This is the fixed, internally toothed member of a strain wave reducer and also its housing; 5,000 are needed a year. Heights run from its joint with the bearing ring. That ring is 85 mm across, with a 72.98 mm pilot 4.5 mm high, a 0.5 mm radius at the pilot's foot and a 1 mm O-ring around it; sixteen M3 screws on a 79 mm circle reach 6.5 mm past the joint. Inside turns a cup with 240 teeth of module 0.265, 63.855 mm over the tips, from 19 to 31 mm, pressed out by 0.265 mm at two opposite places; 242 teeth must face it. The host has an 86 H7 bore ending at 18 mm and sixteen M5 positions on 96 mm, alternately clear and tapped. A motor plate with a 67 H7 recess seats at 28 mm on a 79 × 2 O-ring. Crash torque is 304 N m, in oily dust.

Torque enters at the teeth and leaves at the host's screws, so teeth, body and flange are one piece and no joint carries it. The blank is a forged ring of 42CrMo4, tempered to 30 HRC, then turned from both sides, drilled, tapped and broached.

The bore below the teeth is 73 mm, wider than the tooth gaps, so the broach passes straight through. It leaves a 6 mm wall, with 1.5 mm on each side of the M3 threads beyond the lead-in. The tooth tips stand at 63.875 mm, so the housing slides over the round cup with 0.02 mm to spare, and a 0.5 mm chamfer leads it on.

At the joint, a lead-in 0.6 mm deep and 1.2 mm long eases the O-ring in and clears the radius at the pilot's foot. The flange is 107 mm across and 10 mm thick. Its face groove is 1.5 mm deep, which squeezes the 2 mm cord by a quarter.

CAD program (build123d, mm):

```python
"""Circular spline."""

import math
from build123d import *

EDGE = 0.3  # broken edges
LEAD = 0.5  # lead-in chamfers
ROOT = 0.5  # radius in inside corners
CSK = 0.3  # a hole's mouth is this much wider than the hole
CUP_TEETH = 240
SPLINE_TEETH = CUP_TEETH + 2
MODULE, TOOTH_W = 0.265, 12
PRESSURE_ANGLE = math.radians(20)
HALF_PITCH = math.pi * MODULE / 2
TOOTH_T = HALF_PITCH + 0.007  # on the pitch circle; this closes the backlash
FLANK_RISE = 0.055  # the straight flank ends so far over the pitch circle
TIP_R = 0.11  # the tips are rounded, so that they enter and leave the mesh clear of each other
GAP_R = 0.15  # the gaps end in a full radius, like those of the cup, whose rim bends to and fro under its own
ADDENDUM = FLANK_RISE + TIP_R * (1 - math.sin(PRESSURE_ANGLE))
TOPPING = 0.05  # the cutters take this off the turned blanks, and so cut tips and flanks together
SPLINE_TIP_D = MODULE * SPLINE_TEETH - 2 * ADDENDUM  # 0.02 wider than the cup's tips, so that the spline goes over the round cup
SPLINE_BLANK_D = SPLINE_TIP_D - 2 * TOPPING
BODY_D = 85
NECK_H = 18  # up to the flange
PILOT_D, PILOT_H = 86, 5  # h7, for the host's 86 H7 bore
FLANGE_D, FLANGE_H = 107, 10
SPIGOT_D, SPIGOT_H = 67, 3  # h7, for a motor plate's 67 H7 recess
INPUT_FACE = NECK_H + FLANGE_H
SPLINE_H = INPUT_FACE + SPIGOT_H
ROOM_D, ROOM_H = 73, SPLINE_H - TOOTH_W  # H7 bore round the cup, which centres on the outer ring
ROOM_LEAD = (0.6, 1.2)  # lead-in for the O-ring, which also clears the radius at the foot of the outer ring's pilot: radial, axial
FLANGE_PCD, FLANGE_HOLES = 96, 8  # size 25 flange: 8 holes for M5 screws, and 8 M5 threads between them
FLANGE_HOLE_D, FLANGE_THREAD, FLANGE_CSK = 5.5, 5, 5.9
FACE_GROOVE_D, FACE_GROOVE_W, FACE_GROOVE_H = 79.4, 2.6, 1.5
BODY_PCD, BODY_SCREWS = 79, 16
BODY_SCREW = (3, 20)  # thread and length
BODY_THREAD_H, BODY_DRILL_H = 8, 10
PITCH = {3: 0.5, 4: 0.7, 5: 0.8, 6: 1, 8: 1.25}


def half_section(*corners):
    """Sketch of a turned shape from (diameter, height) corners."""
    with BuildSketch(Plane.XZ) as sketch:
        Polygon(*[(d / 2, z) for d, z in corners], align=None)
    return sketch.sketch


def rims(builder, *corners):
    """The circular edges about the axis at these (diameter, height) corners."""
    circles = [e for e in builder.edges().filter_by(GeomType.CIRCLE) if math.hypot(e.arc_center.X, e.arc_center.Y) < 1e-4]
    return [e for e in circles for d, z in corners if abs(2 * e.radius - d) < 1e-4 and abs(e.arc_center.Z - z) < 1e-4]


def underside(z):
    """A face at height z that looks down."""
    return Plane(origin=(0, 0, z), x_dir=(1, 0, 0), z_dir=(0, 0, -1))


def toothed_outline(teeth, way, sink=0):
    """Edges round a ring of teeth, in order. way is 1 on the cup, where a tooth lies on +x, and -1 in the spline, where a gap does; sink draws all toward the axis."""
    pitch_r, sin, cos = MODULE * teeth / 2, math.sin(PRESSURE_ANGLE), math.cos(PRESSURE_ANGLE)
    # Points of one flank: distance from the tooth's middle, and rise over the pitch circle
    foot = HALF_PITCH - GAP_R * cos, (TOOTH_T / 2 - HALF_PITCH + GAP_R * cos) * cos / sin
    shoulder = TOOTH_T / 2 - FLANK_RISE * sin / cos, FLANK_RISE
    crown = shoulder[0] - TIP_R * cos, ADDENDUM

    def point(k, side, across, rise):
        angle = (2 * k + (way < 0)) * math.pi / teeth + side * across / pitch_r
        return Vector(math.cos(angle), math.sin(angle)) * (pitch_r + way * rise - sink)

    edges = []
    for k in range(teeth):
        a, b, c, d, e, f = (point(k, side, *at) for side in (-1, 1) for at in (foot, shoulder, crown)[::-side])
        edges += [Edge.make_line(a, b), Edge.make_tangent_arc(b, b - a, c), Edge.make_line(c, d), Edge.make_tangent_arc(d, d - c, e), Edge.make_line(e, f),
                  Edge.make_tangent_arc(f, f - e, point(k + 1, -1, *foot))]
    return edges


pilot_z, groove_z = NECK_H - PILOT_H, INPUT_FACE - FACE_GROOVE_H
groove_od = FACE_GROOVE_D + 2 * FACE_GROOVE_W
with BuildPart() as spline:
    revolve(half_section(
        (ROOM_D + 2 * ROOM_LEAD[0], 0), (BODY_D, 0), (BODY_D, pilot_z), (PILOT_D, pilot_z + LEAD), (PILOT_D, NECK_H),
        (FLANGE_D, NECK_H), (FLANGE_D, INPUT_FACE), (groove_od, INPUT_FACE), (groove_od, groove_z),
        (FACE_GROOVE_D, groove_z), (FACE_GROOVE_D, INPUT_FACE), (SPIGOT_D, INPUT_FACE), (SPIGOT_D, SPLINE_H),
        (SPLINE_BLANK_D, SPLINE_H), (SPLINE_BLANK_D, ROOM_H), (ROOM_D, ROOM_H), (ROOM_D, ROOM_LEAD[1])), Axis.Z)
    chamfer(rims(spline, (BODY_D, 0), (FLANGE_D, NECK_H), (FLANGE_D, INPUT_FACE), (SPIGOT_D, SPLINE_H), (SPLINE_BLANK_D, SPLINE_H)), EDGE)
    chamfer(rims(spline, (SPLINE_BLANK_D, ROOM_H)), LEAD)  # leads the cup's teeth in
    fillet(rims(spline, (PILOT_D, NECK_H), (SPIGOT_D, INPUT_FACE), (ROOM_D, ROOM_H)), ROOT)
    for face in (Plane.XY.offset(INPUT_FACE), underside(NECK_H)):
        with Locations(face):
            with PolarLocations(FLANGE_PCD / 2, FLANGE_HOLES):
                CounterSinkHole(FLANGE_HOLE_D / 2, FLANGE_CSK / 2, FLANGE_H / 2, 90)
            with PolarLocations(FLANGE_PCD / 2, FLANGE_HOLES, 180 / FLANGE_HOLES):
                CounterSinkHole(FLANGE_THREAD / 2, FLANGE_CSK / 2, FLANGE_H / 2, 90)
    with Locations(underside(0)), PolarLocations(BODY_PCD / 2, BODY_SCREWS):
        CounterSinkHole(BODY_SCREW[0] / 2, (BODY_SCREW[0] + CSK) / 2, BODY_THREAD_H, 90)
        Hole((BODY_SCREW[0] - PITCH[BODY_SCREW[0]]) / 2, BODY_DRILL_H)
    with BuildSketch(Plane.XY.offset(ROOM_H)):
        add(Face(Wire(toothed_outline(SPLINE_TEETH, -1))))
    extrude(amount=TOOTH_W, mode=Mode.SUBTRACT)

result = spline.part
```
